Crossbeam of a fixed-gantry engraving router; 400 a year. Datum: middle of the gantry, at the beam's mid-height, on its front face.

- Uprights behind it: 30 wide, at x = ±179, with M6 nuts in a vertical slot. Pins under the beam set its lower edge at -60; the top plate lies at +60.
- Front: two 20 mm rails, 400 long from x = -200, at ±44, with M5 at 60 pitch from x = -180. One is set against two 4 mm pins. Their blocks pass 4.6 above the face.
- Ball screw at mid-height: support on M5 at x = -197, ±22; motor plate on the end at x = 208, with M5 at ±16, 5 behind the face. M6 home switch at (149, 17). The ball nut's housing, 42 wide, passes 1 above the face, from x = -181 to 157.
- Rear: supply carrier, M3 on 50 x 106 about x = -95, with the supply's screw heads standing out 1.7 toward the beam on 105 x 77 about the same point; circuit board, six M3 on 140 x 85 about (65, 5); three M4 earth screws.
- Lower edge: cover, M4 at x = -155, 0 and 155.

The cutter takes 100 N, 164 below and 124 ahead of the datum.

Nearly every neighbour wants a flat face, so the beam is a plate: 6061-T6, 410 x 120 x 15, milled and anodised. It starts at x = -202 under the screw support and ends at 208, where the motor plate seats. Its height fills the space from pins to top plate, which gives the rails their spread.

Thickness is settled by stiffness. A 100 N push fore or aft at mid-span bends it by 100 x 358³ / (48 x 70,000 x 33,750) = 0.04 mm. Twist from the 164 mm lever adds about 0.07 mm at the cutter, without counting the rails.

Four M6 screws fix it to the uprights between the rails. Their heads are sunk 6.5 deep, because a 6 mm head would strike a rail block that passes at 4.6, and on the left also the nut housing that passes at 1. So they lie wholly below the face.

Rail threads go right through. On the rear they are blind, 8 deep, so the front stays closed there. Shallow pockets make room for the supply's screw heads. Edge and end holes are tapped in a jig.

The part in CadQuery (millimetres):

```python
"""Beam, lying on its back. The origin is the brief's datum; +y is up on the machine, and +z points to its front."""

import cadquery as cq

SIDES = (-1, 1)
PITCH = {3: 0.5, 4: 0.7, 5: 0.8, 6: 1, 8: 1.25}
CLEAR = {3: 3.4, 4: 4.5, 5: 5.5, 6: 6.6, 8: 9}
HEAD_ROOM = {3: 6.5, 4: 8, 5: 9.5, 6: 11, 8: 14}
PIN_D, PIN_L = 4, 10  # dowel pins ISO 2338 in reamed holes
REAM_STOCK, REAM_SHORT = 0.2, 0.5  # a reamed hole is drilled so much smaller and deeper
FRAME_W = 388
UPRIGHT_CELL = 30
UPRIGHT_X = (FRAME_W - UPRIGHT_CELL) / 2
BEAM_LEFT, BEAM_H, BEAM_T = -202, 120, 15
RAIL_W = 20
RAIL_PITCH = 60
GAUGE = 88
RAIL_PIN, RAIL_PIN_OUT = (RAIL_W + PIN_D) / 2, 3  # the master rail lies against two pins; the other is set parallel by its block
B708 = (8, 22, 7, 0)
SUPPORT_T = 10
SUPPORT_BOLT = 22
SUPPORT_SHOULDER = 2
SUPPORT_L = 2 * B708[2] + SUPPORT_SHOULDER
BUFFER_OUT = 5
HOUSING_HOME = SUPPORT_L + BUFFER_OUT  # where the housing starts when the buffer meets the support
MAGNET_SIDE = 17
MAGNET_ALONG = 31
SWITCH_GRIP = 11
SWITCH_NUT_ROOM = 16
MOTOR_PLATE_T = 6
PLATE_SCREW_SIDE, PLATE_SCREW_DOWN = 16, 5  # two M5 of class 10.9: a stall on the bumpers pulls each with 5.6 kN at most, under its preload of 7
COVER_SCREWS_X = (-155, 0, 155)
SUPPLY_24_X = -95
SUPPLY_24_HOLES = (105, 77)
CARRIER_SCREWS = (50, 106)
BOARD_X = 65
BOARD_UP = 5
BOARD_HOLES = (140, 85)
BEAM_EARTH_AT = [(-20, -30), (-20, -18), (152, -32)]

RAIL_START, RAIL_L, RAIL_FIRST = 2, 400, 20  # start, length, first hole
MOTOR = 416  # the motor's face
TRAVEL = 300
BED_END = MOTOR - MOTOR_PLATE_T
RAIL_HOLES = [BEAM_LEFT + RAIL_START + s for s in range(RAIL_FIRST, RAIL_L, RAIL_PITCH)]
SWITCH_X = BEAM_LEFT + HOUSING_HOME + MAGNET_ALONG + TRAVEL - 1
BOARD_POSTS = [(k * BOARD_HOLES[0] / 2, side * BOARD_HOLES[1] / 2) for k in (-1, 0, 1) for side in SIDES]


def grid(size, centre=(0, 0)):
    """The corners of a rectangle."""
    return [(centre[0] + a * size[0] / 2, centre[1] + b * size[1] / 2) for a in SIDES for b in SIDES]


def tap_blind(part, face, at, m, depth):
    """Blind threads, with their deeper core holes. The face's normal points into the metal."""
    return (
        part.copyWorkplane(face)
        .pushPoints(at).circle(m / 2).cutBlind(depth)
        .pushPoints(at).circle((m - PITCH[m]) / 2).cutBlind(depth + 3 * PITCH[m])
    )


back = cq.Workplane("XY", origin=(0, 0, -BEAM_T))
motor_end = cq.Workplane("ZY", origin=(BEAM_LEFT + BED_END, 0, 0))  # local x is z, local y is y
underside = cq.Workplane("ZX", origin=(0, -BEAM_H / 2, 0))  # local x is z, local y is x

rail = [(x, side * GAUGE / 2) for side in SIDES for x in RAIL_HOLES]
rail_pins = [(x, GAUGE / 2 - RAIL_PIN) for x in (RAIL_HOLES[0] + RAIL_PITCH / 2, RAIL_HOLES[-1] - RAIL_PITCH / 2)]
support = [(BEAM_LEFT + SUPPORT_T / 2, side * SUPPORT_BOLT) for side in SIDES]
spare = [(SWITCH_X, -MAGNET_SIDE)]

# plate, with the holes from its front
plate = (
    cq.Workplane("XY")
    .moveTo(BEAM_LEFT + BED_END / 2, 0).rect(BED_END, BEAM_H).extrude(-BEAM_T)
    .pushPoints(rail + support + spare).hole(5)
    .pushPoints([(SWITCH_X, MAGNET_SIDE)]).hole(6)
    .pushPoints(grid((2 * UPRIGHT_X, 44))).cboreHole(CLEAR[6], HEAD_ROOM[6], BEAM_T - 8.5)
    .pushPoints(rail_pins).circle(PIN_D / 2).cutBlind(-(PIN_L - RAIL_PIN_OUT))
    .pushPoints(rail_pins).circle((PIN_D - REAM_STOCK) / 2).cutBlind(-(PIN_L - RAIL_PIN_OUT + REAM_SHORT))
)

# room for the switch nut and for screw heads
plate = (
    plate.copyWorkplane(back)
    .pushPoints([(SWITCH_X, MAGNET_SIDE)]).circle(SWITCH_NUT_ROOM / 2).cutBlind(BEAM_T - SWITCH_GRIP)
    .pushPoints(grid(SUPPLY_24_HOLES, (SUPPLY_24_X, 0))).circle(8 / 2).cutBlind(2.5)
)

# supply plate, standoffs and earth
plate = tap_blind(plate, back, grid(CARRIER_SCREWS, (SUPPLY_24_X, 0)), 3, 8)
plate = tap_blind(plate, back, [(BOARD_X + x, BOARD_UP + y) for x, y in BOARD_POSTS], 3, 8)
plate = tap_blind(plate, back, BEAM_EARTH_AT, 4, 8)

# motor plate and cover
plate = tap_blind(plate, motor_end, [(-PLATE_SCREW_DOWN, side * PLATE_SCREW_SIDE) for side in SIDES], 5, 16)
plate = tap_blind(plate, underside, [(-BEAM_T / 2, x) for x in COVER_SCREWS_X], 4, 8)

result = plate
```
